A toy robot marches on two legs. Design the leg with its sole. Heights count from the floor, x outward from the robot's middle, all in mm.

- An eccentric of 5.6 diameter and 1.2 throw, on a shaft 25.8 up, carries the leg round. A second 1.5 shaft, 43.4 up, guides it.
- At both shafts the leg runs between a frame face at x 6.1 and a flange at x 7.0.
- Foot shell: rim 14.0 wide from x 7.3, and 29.8 long. Four tabs, 2.0 wide and 0.2 thick, fold under the sole at x 7.4 and 21.2, 9.4 before and behind the middle.
- Leg cover: 9.0 inside, front to back; its tabs hook in at x 7.8 to 9.4, 6.5 and 17.4 up.
- The robot, 65 g, stands on one leg with its mass above x = 0.
- The opposite sole passes up to 2.4 higher or lower and 5.8 ahead or behind.
- 60,000 a year.

Sole and leg are one stamping of 0.5 mm DC01, folded up at the ankle, so no joint carries the robot's weight. The thickness leaves 0.4 mm of play between frame and flange.

The eye is 5.8 mm for the 5.6 mm eccentric. The slot above is 4.35 mm long, enough for 2.4 mm of travel plus the 1.5 mm shaft. Flanges on both edges stiffen the leg to 31 mm up, past the eye, and have windows for the cover's tabs.

The mass stands inward of the foot, not above it, so two prongs reach 4.8 mm past the robot's middle. They are 3 mm wide, and pass the opposite sole's because the two are 5.8 mm apart when level. Small studs under them stand 0.2 mm down, level with the folded tabs. Even if each carries half the weight, 0.32 N, at 9.6 mm from the root, it sees 3.1 / (3 × 0.5² / 6) = 25 MPa.

CAD program (build123d, mm):

```python
"""Leg. Sole, prongs and leg in one stamping. Its eye rides on the eccentric and its slot on the camshaft."""

from math import atan2, cos, degrees, radians, sin
from build123d import *

TIN = 0.2  # tinplate of the casing
PLATE = 0.5  # motor frame and legs
PLATE_BEND = 0.4
TAB_W = 2.0
SLOT_PLAY = 0.15
EMBOSS_R = 0.5
LEG_X = 6.3
LEG_D = 9.0
LEG_FLANGE = 10.2
COVER_Z = (3.8, 20.1)
COVER_TAB_Z = (6.5, 17.4)
COVER_WINDOW = (7.8, 9.4)
LEG_FLANGE_TOP = 31.0  # the flanges stiffen the leg up past its eye
FOOT_X = 7.3
FOOT_W = 14.0
FOOT_L = 29.8
FOOT_CORNER = 4.2
SOLE_RIM, PRONG_Y, PRONG_W, PRONG_OVER, STUD_D = 0.45, 9.4, 3.0, 4.8, 0.6
ARBOR = (0.6, 34.6)
SHAFT_D = 1.5
MODULE = 0.4
MAIN_TEETH = 48
PINION_TEETH = 10
PINION_ANGLE = 49
THROW = 1.2
ECCENTRIC_D = 5.6


def polar(r, angle, about=(0, 0)):
    return about[0] + r * cos(radians(angle)), about[1] + r * sin(radians(angle))


def bearing(a, b):
    """The direction from a to b, in degrees."""
    return degrees(atan2(b[1] - a[1], b[0] - a[0]))


def inset(points, by, closed=True):
    """The line that runs `by` to the left of the one through points."""
    out = []
    for k, p in enumerate(points):
        before = bearing(points[k - 1], p) if closed or k else bearing(p, points[1])
        after = bearing(p, points[(k + 1) % len(points)]) if closed or k < len(points) - 1 else before
        turn = (after - before + 180) % 360 - 180
        out.append(polar(by / cos(radians(turn / 2)), before + turn / 2 + 90, p))
    return out


FOLD = PLATE_BEND + PLATE / 2
CRANK = polar(MODULE * (MAIN_TEETH + PINION_TEETH) / 2, 180 + PINION_ANGLE)
CAMSHAFT = (CRANK[0], -CRANK[1])
SIDE, FRONT = Plane.YZ, Plane.XZ


def outline(corners):
    """A sketch through corners (x, y) or (x, y, radius)."""
    area = sum(a[0] * b[1] - a[1] * b[0] for a, b in zip(corners, corners[1:] + corners[:1]))
    with BuildSketch() as sketch:
        Polygon(*[c[:2] for c in corners[:: 1 if area > 0 else -1]], align=None)
        for x, y, radius in [c for c in corners if len(c) > 2]:
            fillet(sketch.vertices().sort_by_distance((x, y, 0))[0], radius)
    return sketch.sketch


def box(x0, x1, y0, y1, radius=0):
    return outline([(x, y, radius) if radius else (x, y) for x, y in ((x0, y0), (x1, y0), (x1, y1), (x0, y1))])


def discs(d, *centres):
    with BuildSketch() as sketch:
        with Locations(*centres or [(0, 0)]):
            Circle(d / 2)
    return sketch.sketch


def slot(at, across, along):
    return box(at[0] - across / 2, at[0] + across / 2, at[1] - along / 2, at[1] + along / 2)


def strip(line, t, r):
    """Sheet of thickness t seen on edge, along a middle line, bent with inside radius r."""
    left, right = inset(line, t / 2, False), inset(line, -t / 2, False)
    for k in range(1, len(line) - 1):
        to_left = (bearing(line[k], line[k + 1]) - bearing(line[k - 1], line[k])) % 360 < 180
        left[k], right[k] = (*left[k], r if to_left else r + t), (*right[k], r + t if to_left else r)
    return outline(right + left[::-1])


def pad(sketch, start, end, plane=Plane.XY, mode=Mode.ADD):
    """Extrudes a sketch between two heights above a plane."""
    extrude(plane.offset(start) * sketch, amount=end - start, dir=plane.z_dir, mode=mode)


def pierce(sketch, start, end, plane=Plane.XY):
    pad(sketch, start, end, plane, Mode.SUBTRACT)


def fold(root, along, toward, width, line, t, r):
    """A bent strip that grows from the middle of a sheet's edge; its line counts along the sheet, then toward the fold."""
    plane = Plane(origin=root, x_dir=along, z_dir=Vector(along).cross(Vector(toward)))
    pad(strip([(-t / 2, 0), *line], t, r), -width / 2, width / 2, plane)


def emboss(plane, w, l, h, t, r=EMBOSS_R):
    """A raised field with a flat top of w x l and walls at 45 degrees, on the face that the plane lies in."""
    for drop, mode in ((0, Mode.ADD), (t, Mode.SUBTRACT)):
        field = [discs(w + 2 * g) if r == w / 2 else box(-w / 2 - g, w / 2 + g, -l / 2 - g, l / 2 + g, r + g) for g in (h, 0)]
        loft([plane.offset(z - drop) * f for z, f in zip((0, h), field)], ruled=True, mode=mode)


FOOT_TABS = [((x, y), way, TAB_W) for x, way in ((FOOT_X + TIN / 2, 0), (FOOT_X + FOOT_W - TIN / 2, 180)) for y in (-PRONG_Y, PRONG_Y)]
LEG_STUDS = [(PRONG_W / 2 - PRONG_OVER, y) for y in (-PRONG_Y, PRONG_Y)]
studs = True

eye, guide = ARBOR[1] + CRANK[1] - THROW, ARBOR[1] + CAMSHAFT[1]
x, web, heel = LEG_X + PLATE / 2, LEG_D / 2 - PLATE - PLATE_BEND, FOOT_L / 2 + SOLE_RIM
out, round_ = FOOT_X + FOOT_W + SOLE_RIM, FOOT_CORNER + SOLE_RIM
a, b, knee = PRONG_Y - PRONG_W / 2, PRONG_Y + PRONG_W / 2, x + FOLD
relief_cut = [(knee + 0.3, web), (knee + 0.3, web + 0.6), (LEG_X, web + 0.6)]
prong = [(LEG_X, a, 0.5), (-PRONG_OVER, a, PRONG_W / 2 - 0.1), (-PRONG_OVER, b, PRONG_W / 2 - 0.1), (LEG_X + 0.2, b, 0.4)]
half = relief_cut + prong + [(LEG_X + 0.9, heel, 3.6), (out, heel, round_)]
blade = [(web, 1.5), (web, LEG_FLANGE_TOP + 1), (2.6, guide - 4), (2.6, guide + 2.8, 2.2)]
with BuildPart() as part:
    for side, plane, start in ((half, Plane.XY, TIN), (blade, SIDE, LEG_X)):
        other = [(c[0], -c[1], *c[2:]) if plane == Plane.XY else (-c[0], *c[1:]) for c in side[::-1]]
        pad(outline(side + other), start, start + PLATE, plane)
    fold((knee + 0.3, 0, TIN + PLATE / 2), (-1, 0, 0), (0, 0, 1), 2 * web, [(FOLD + 0.3, 0), (FOLD + 0.3, 2)], PLATE, PLATE_BEND)
    for way in (-1, 1):
        fold((x, way * web, (COVER_Z[0] + LEG_FLANGE_TOP) / 2), (0, way, 0), (1, 0, 0), LEG_FLANGE_TOP - COVER_Z[0], [(FOLD, 0), (FOLD, LEG_FLANGE - x)], PLATE, PLATE_BEND)
    for z in COVER_TAB_Z:
        pierce(box(*COVER_WINDOW, z - TAB_W / 2 - SLOT_PLAY, z + TAB_W / 2 + SLOT_PLAY), -LEG_D, LEG_D, FRONT)
    for (tx, ty), way, _ in FOOT_TABS:
        pierce(slot((tx + (0.4 if way else 0), ty), PLATE + (0.85 if way else 0.05), TAB_W + 2 * SLOT_PLAY), 0, 1)
    pierce(discs(ECCENTRIC_D + 0.2, (0, eye)), LEG_X, LEG_X + PLATE, SIDE)
    with BuildSketch(SIDE.offset(LEG_X)):
        with Locations((0, guide - THROW)):
            SlotCenterToCenter(2 * THROW + 0.3, SHAFT_D + 0.15, rotation=90)
    extrude(amount=PLATE, mode=Mode.SUBTRACT)
    for at in LEG_STUDS if studs else ():  # level with the folded tabs under the sole
        emboss(Plane(origin=(*at, TIN), z_dir=(0, 0, -1)), STUD_D, STUD_D, TIN, PLATE, STUD_D / 2)

result = part.part
```
